Each arm of a small drone has a light that shines down through a window, which this part must fill. Datum: the window's centre, on the ledge round it inside the arm; x points outward along the arm, z up.

- The window has round ends and measures about 12.4 x 3.6 mm.
- The arm's outer skin lies 3.3 mm below the ledge at x = -6, and 2.7 mm below it at x = 6.
- A light board, 5 mm wide and 0.8 thick, lies with its underside at z = 1. Two LEDs on that side face the window. The board has 1.5 mm holes at x = ±7.5 and has to be located by this part.
- Posts in the arm's upper half come down to z = 2 over those holes, and have 1.5 mm bores.
- Grit and knocks reach the outside.
- 200,000 a year, dropped in by hand.

The posts in the arm's upper half end 0.2 mm above the board, so the lens can be trapped under it without glue or screws. I mould it in clear polycarbonate, which passes light and takes knocks.

A round-ended plug, 11.9 x 3.1 mm, fills the window with about 0.3 mm all round. Its underside is level, 2.85 mm below the ledge. Tabs 1 mm thick reach to x = ±8.9 and rest on the ledge, so the lens cannot fall out, and they carry the board at the right height.

A 1.3 mm pin on each tab passes through the board's hole into the post above. It locates the board, and its chamfered tip finds the bore when the arm is closed. A trough between the tabs makes room for the LEDs and leaves 1.4 mm of plastic below them.

The tabs and pins are alike at both ends, so the lens drops in either way round. An underside that followed the arm's slope would stand 0.7 mm proud at the outer end of a turned lens, where knocks catch it. That is why the underside is level, and so is the trough's floor, 1.45 mm below the ledge. Either way round, the lens stands 0.15 mm proud at the outer end and lies about 0.45 mm inside the skin at the inner one.

The model, in build123d:

```python
"""Light lens. The ledge, z = 0 in the brief, lies at z = 34.2 here; x is the same."""

import math
from bisect import bisect
from build123d import *

WALL = 1
DRAFT = 1
SIDES = (1, -1)
ARM = [(16, 8.8, 29.3, 43.4), (30, 7.4, 30, 43), (59, 5.2, 31.5, 42.1), (82, 4.1, 32.4, 41.4), (87, 4.2, 32.3, 41.5), (94, 6.8, 32.1, 42.4)]
LENS_AT, LENS_LENGTH, LENS_WIDTH, LENS_SEAT, LENS_PINS, LENS_PIN_D = 53, 12, 3.2, 34.2, 15, 1.3
LIGHT_BOARD_Z = LENS_SEAT + WALL


def tan(degrees):
    return math.tan(math.radians(degrees))


def post(at, root, tip, d, draft=DRAFT):
    """A round boss or core pin from its root to its tip, d across at the tip."""
    way = math.copysign(1, tip - root)
    plane = Plane((*at, root), z_dir=(0, 0, way))
    if not draft:
        return Solid.make_cylinder(d / 2, abs(tip - root), plane)
    return Solid.make_cone(d / 2 + abs(tip - root) * tan(draft), d / 2, abs(tip - root), plane)


def drafted(outline, root, tip, draft=DRAFT):
    """An outline raised from its root to its tip, narrowing on the way."""
    solid = Solid.extrude_taper(outline.face(), (0, 0, abs(tip - root) + 0.05), draft).split(Plane.XY.offset(abs(tip - root)), Keep.BOTTOM)
    return Pos(0, 0, root) * (solid if tip > root else solid.mirror(Plane.XY))


def rib(at, size, root, tip, draft=DRAFT):
    """A rib of that size at its tip."""
    grow = 2 * abs(tip - root) * tan(draft)
    return Pos(*at) * drafted(Face.make_rect(size[0] + grow, size[1] + grow), root, tip, draft)


def between(rows, x):
    """The row at x, on curves that pass through the given rows and never overshoot them."""
    steps = [b[0] - a[0] for a, b in zip(rows, rows[1:])]
    rates = [[(v - u) / h for u, v in zip(a, b)] for a, b, h in zip(rows, rows[1:], steps)]
    slopes = [rates[0], *([2 * p * q / (p + q) if p * q > 0 else 0 for p, q in zip(a, b)] for a, b in zip(rates, rates[1:])), rates[-1]]
    k = max(min(bisect([r[0] for r in rows], x), len(steps)) - 1, 0)
    t, h = (x - rows[k][0]) / steps[k], steps[k]
    return [(1 + 2 * t) * (1 - t) ** 2 * a + t * (1 - t) ** 2 * h * p + t * t * (3 - 2 * t) * b + t * t * (t - 1) * h * q
            for a, b, p, q in zip(rows[k], rows[k + 1], slopes[k], slopes[k + 1])]


def lens_plan(play):
    with BuildSketch() as plan:
        SlotOverall(LENS_LENGTH + 2 * play, LENS_WIDTH + 2 * play)
    return plan.sketch


end, tab = LENS_LENGTH / 2, LENS_PINS / 2 + 1.4
under = between(ARM, LENS_AT + end)[2] - 0.15  # level, set by the skin at the outer end, so that the lens fits either way round
with BuildPart() as part:
    with BuildSketch(Plane.XZ):
        Polygon((-end + 0.1, under), (end - 0.1, under), (end, LENS_SEAT), (tab, LENS_SEAT), (tab, LIGHT_BOARD_Z), (end - 1.1, LIGHT_BOARD_Z),
                (end - 1.2, under + 1.4), (1.2 - end, under + 1.4), (1.1 - end, LIGHT_BOARD_Z), (-tab, LIGHT_BOARD_Z), (-tab, LENS_SEAT),
                (-end, LENS_SEAT), align=None)
    extrude(amount=LENS_WIDTH / 2, both=True)
    with BuildSketch(Plane.YZ):
        Polygon((LENS_WIDTH / 2 - 0.1, LENS_SEAT - 5), (LENS_WIDTH / 2 - 0.01, LENS_SEAT), (LENS_WIDTH / 2 - 0.04, LENS_SEAT + 1.5),
                (0.04 - LENS_WIDTH / 2, LENS_SEAT + 1.5), (0.01 - LENS_WIDTH / 2, LENS_SEAT), (0.1 - LENS_WIDTH / 2, LENS_SEAT - 5), align=None)
    extrude(amount=tab + 1, both=True, mode=Mode.INTERSECT)
    add(rib((0, 0), (LENS_LENGTH + 1, LENS_WIDTH + 1), LENS_SEAT, 29) - drafted(lens_plan(-0.05), LENS_SEAT, 28, 1.5), mode=Mode.SUBTRACT)
    add([post((s * LENS_PINS / 2, 0), LENS_SEAT + 0.5, LIGHT_BOARD_Z + 2.6, LENS_PIN_D, 0) for s in SIDES])
    chamfer(part.edges().group_by(Axis.Z)[-1], 0.3)

result = part.part
```
